The left front wheel of a rover is steered about an upright shaft. This part holds the shaft's bearings and the steering servo at the end of a beam.

Datum: the steering axis, at the upper face of the shaft's lower clip; x inboard, y forward, z up.

1. Shaft: 7.95 mm, in two 8 x 22 x 7 mm bearings between clips at z 0 and 35, with 0.2 to 0.4 mm of play.
2. Servo unit: above the shaft, z 58.5 to 90, y -39.8 to 15.2, x ±16.5. M3 threads in its inboard side at z 68, y 11.7 and -36.3. It goes in from above; a 22 mm coupling hangs below it to z 36 and needs a key from outboard.
3. Beam: 15 mm square, ending at (4, -21, 23), running rearward, 20° inboard and 14° up. M3 threads 11.5 and 24 mm from its end, in top and sides.
4. The wheel's fork turns just below z 0.
5. Loads: 38 N up along the axis; 23 N sideways at the ground, z -140.
6. 20 a year.

The sideways push at the ground is the hard case, since it levers on the two bearings. I put them at the ends of a 34.7 mm block, which leaves 0.3 mm of play if both sit flush with its ends, and a distance of 27.7 between their middles. The lower one then takes 23 × (140 + 31.2) / 27.7 = 142 N, which is easy for this size.

The weight goes from the block through the lower bearing onto the clip. The servo carries none of it, provided that the coupling is tightened with that clip pushed up against the bearing; otherwise the servo takes the load until the shaft's play is used up. The servo is screwed to a 5.5 mm wall on the inboard side, which leaves the outboard side open for the key.

The part is printed upright in PETG, so both pockets are round, with crush ribs to grip the bearings. The lower pocket ends in a cone and needs no support on the bearing's face. A cone for a bearing with a sharp edge would start 6.8 mm deep. The real edge is rounded by at least 0.3 mm, so the bearing would go in at least 0.18 mm too deep there and the play would grow to 0.48 mm or more, over the 0.4 allowed. The cone therefore starts 0.26 mm nearer the mouth, 6.54 mm deep; the play is then 0.22 mm with an edge of 0.3 mm. An edge of 0.6 mm, which a bearing of this size may have, leaves 0.39 mm. Both are nearer to the limits than a printer holds. So a bearing must first be pressed into a trial print: if it sits more than 0.1 mm inside the block's end, the cone must move toward the mouth by that depth as well; if it stands out by more than 0.1 mm, the cone must move as far the other way.

The block widens in flat facets into a socket, 31 mm deep, whose four screws pull the beam into one corner. Long clearances above the seats let a key reach the screws beside the servo wall.

The part in CadQuery (millimetres):

```python
"""Left front corner."""

import math
import cadquery as cq

M3_HOLE, M3_BORE = 3.4, 7.6                     # clearance hole; counterbore for head and washer
BEARING_D = 22
BEARING_W = 7
POCKET_D, RIB_TIPS_D, CRUSH_RIB_D = 22.4, 21.92, 4   # a printed pocket grips its 608 by crush ribs
SHOULDER_D = 19
CONE_SHIFT = 0.26                               # toward the mouth, as a 608's edge is rounded by 0.3 to 0.6
LEAD_IN = 0.5
END_PLAY = 0.3                                  # between two clips or shoulders with a printed length between them
BEAM = 15
HALF = BEAM / 2
FRONT_BEAM_L = 182
FLANGE = 3.5
PLAY = 0.3
SOCKET_L = 31
SEAT = HALF + FLANGE                            # from a beam's axis to the face under a washer
PAIR_PITCH = 12.5
END_HOLES = (11.5, 11.5 + PAIR_PITCH)           # from a beam's end
COUPLED = 9
COUPLER_L = 15
HOUSED = COUPLED + 1                            # from a shaft's coupled end to its first bearing
BRACKET_X, BRACKET_HALF, BRACKET_Z = (-15.2, 39.8), 16.5, (7.5, 25)
BRACKET_HOLES, BRACKET_HOLE_Z = (-11.7, 36.3), 17
HORN_Z = COUPLED - COUPLER_L
BLOCK_Z, BLOCK_HALF, BLOCK_OUT, CORNER_WALL = 140, 15.5, 17.5, 5.5
STEER_SPAN = 35                                 # between the steering shaft's clips
BLOCK_H = STEER_SPAN - END_PLAY
STEER_SHAFT_TOP = BLOCK_Z + STEER_SPAN + HOUSED
STEER_HORN_Z = STEER_SHAFT_TOP - HORN_Z
CORNER_ORIGIN = cq.Vector(227, 275, BLOCK_Z)


def far_end(start, toward, length):
    """The axes of a beam's far end, seen from the corner: x back along the beam, z its upper face."""
    start = cq.Vector(start)
    along = (cq.Vector(toward) - start).normalized()
    return cq.Plane(start + along * length - CORNER_ORIGIN, along * -1, cq.Vector(0, 0, 1) - along * along.z)


def cut_corners(x, y, c):
    """The corners of a rectangle, chamfered by c."""
    (x0, x1), (y0, y1) = x, y
    return [(x0 + c, y0), (x1 - c, y0), (x1, y0 + c), (x1, y1 - c), (x1 - c, y1), (x0 + c, y1), (x0, y1 - c), (x0, y0 + c)]


def corners(x, y):
    return [(x[0], y[0]), (x[1], y[0]), (x[1], y[1]), (x[0], y[1])]


def section_at(plane, s, section):
    return [plane.toWorldCoords((s, y, z)) for y, z in section]


def flat_face(points, normal):
    """The convex face with these corners."""
    centre = sum(points, cq.Vector(0, 0, 0)) * (1 / len(points))
    axes = cq.Plane(centre, points[0] - centre, normal)

    def angle(p):
        local = axes.toLocalCoords(p)
        return math.atan2(local.y, local.x)

    return cq.Face.makeFromWires(cq.Wire.makePolygon(sorted(points, key=angle), close=True))


def convex_polyhedron(points):
    """The convex solid that spans the points."""
    points = [cq.Vector(p) for p in points]
    sides = {}
    for i, a in enumerate(points):
        for j, b in enumerate(points[:i]):
            for c in points[:j]:
                normal = (b - a).cross(c - a)
                if normal.Length < 1e-6:
                    continue
                normal = normal.normalized()
                heights = [(p - a).dot(normal) for p in points]
                if max(heights) < 1e-6 or min(heights) > -1e-6:
                    sides[tuple(k for k, h in enumerate(heights) if abs(h) < 1e-6)] = normal
    faces = [flat_face([points[k] for k in side], normal) for side, normal in sides.items()]
    return cq.Workplane(obj=cq.Solid.makeSolid(cq.Shell.makeShell(faces)))


def turned(points):
    """A body of revolution from (radius, height) points."""
    return cq.Workplane("XZ").polyline(points).close().revolve(360, (0, 0, 0), (0, 1, 0))


def bearing_pocket(hanging=False):
    """A printed pocket for a 608, with crush ribs and a lead-in, its mouth down at the origin. One that is printed with its mouth down
    ends in a cone. So no support stands on a face that the bearing meets."""
    r, tips = POCKET_D / 2, RIB_TIPS_D / 2
    corner = BEARING_D / 2 + BEARING_W - CONE_SHIFT
    depth = corner - r if hanging else BEARING_W
    ribs = cq.Workplane("XY").polarArray(tips + CRUSH_RIB_D / 2, 20, 360, 8).circle(CRUSH_RIB_D / 2).extrude(depth)
    pocket = (
        cq.Workplane("XY").circle(r).extrude(depth)
        .cut(ribs)
        .union(turned([(0, 0), (r + LEAD_IN, 0), (r - LEAD_IN, 2 * LEAD_IN), (0, 2 * LEAD_IN)]))
    )
    if hanging:
        pocket = pocket.union(turned([(0, corner - r), (r, corner - r), (SHOULDER_D / 2, corner - SHOULDER_D / 2), (0, corner - SHOULDER_D / 2)]))
    return pocket


plane = far_end((164, 87, 206), (223, 253, 163), FRONT_BEAM_L)
wall = -BRACKET_HALF - CORNER_WALL
servo = STEER_HORN_Z - BLOCK_Z
top, reach = servo + BRACKET_Z[1], BRACKET_X[1] + 1

# Steering block
body = (
    cq.Workplane("XY", origin=((wall + BLOCK_OUT) / 2, 0, 0))
    .placeSketch(cq.Sketch().rect(BLOCK_OUT - wall, 2 * BLOCK_HALF).vertices().fillet(1))
    .extrude(BLOCK_H)
)

# The wall round a beam's end, chamfered at its mouth; it widens in flat facets to the points of root
root = [(x, 1 - BLOCK_HALF, z) for x in (wall, BLOCK_OUT) for z in (2, BLOCK_H)]
y, z = (-SEAT, HALF), (-SEAT - PLAY, SEAT)
section = cut_corners(y, z, 1)
mouth = cut_corners((y[0] + 1, y[1] - 1), (z[0] + 1, z[1] - 1), 1)
body = body.union(convex_polyhedron(
    root + section_at(plane, 6, section) + section_at(plane, SOCKET_L - 1, section) + section_at(plane, SOCKET_L, mouth)
))

# Servo wall
servo_wall = (
    cq.Workplane("YZ").workplane(offset=wall)
    .polyline([(BLOCK_HALF, 24), (BLOCK_HALF, top - 3), (BLOCK_HALF - 3, top), (3 - reach, top), (-reach, top - 3), (-reach, 24)])
    .close()
    .extrude(CORNER_WALL)
)
gusset = (
    cq.Workplane("XZ")
    .polyline([(-BRACKET_HALF, BLOCK_H), (-BRACKET_HALF + 3, BLOCK_H), (-BRACKET_HALF, BLOCK_H + 3)])
    .close()
    .extrude(BLOCK_HALF, both=True)
)
body = body.union(servo_wall).union(gusset)

# The screws draw the beam into the corner between top and closed side; the other faces have play
room, opening = 45, 25
(y0, y1), (z0, z1) = (-HALF, HALF + opening), (-HALF - PLAY, HALF)
beam_room = (
    cq.Workplane(plane).workplane(offset=z0)
    .moveTo(-PLAY, y0)
    .rect(70 + PLAY, y1 - y0, centered=False)
    .extrude(z1 - z0)
)
flare = corners((y0 - LEAD_IN, y1 + LEAD_IN), (z0 - LEAD_IN, z1 + LEAD_IN))
body = body.cut(beam_room).cut(convex_polyhedron(
    section_at(plane, SOCKET_L - LEAD_IN, corners((y0, y1), (z0, z1))) + section_at(plane, SOCKET_L, flare)
))

# M3 clearance holes under the seats, and room for the heads above them: two on top, two on the closed side
for out in (plane.zDir, plane.yDir * -1):
    seats = (
        cq.Workplane(cq.Plane(plane.origin, plane.xDir, out)).workplane(offset=SEAT)
        .pushPoints([(s, 0) for s in END_HOLES])
    )
    body = body.cut(seats.circle(M3_HOLE / 2).extrude(-FLANGE - 0.1))
    body = body.cut(seats.circle(M3_BORE / 2).extrude(room))

# Takes the sharp tips off slanted walls
tip = min(v.X for v in body.vertices().vals())
body = body.cut(cq.Workplane("YZ", origin=(tip + 0.4, 0, 0)).rect(200, 200).extrude(-10))
tip = min(v.Y for v in body.vertices().vals())
body = body.cut(cq.Workplane("XZ", origin=(0, tip + 0.4, 0)).rect(200, 200).extrude(10))

# A pocket at each end, and between them a shoulder for the outer rings
body = (
    body
    .cut(cq.Workplane("XY").circle(SHOULDER_D / 2).extrude(BLOCK_H))
    .cut(bearing_pocket(hanging=True))
    .cut(bearing_pocket().rotate((0, 0, 0), (1, 0, 0), 180).translate((0, 0, BLOCK_H)))
)

# Holes for the servo's bracket
body = body.cut(
    cq.Workplane("YZ").workplane(offset=wall)
    .pushPoints([(-y, servo + BRACKET_HOLE_Z) for y in BRACKET_HOLES])
    .circle(M3_HOLE / 2)
    .extrude(CORNER_WALL)
)

result = body.mirror("YZ")
```
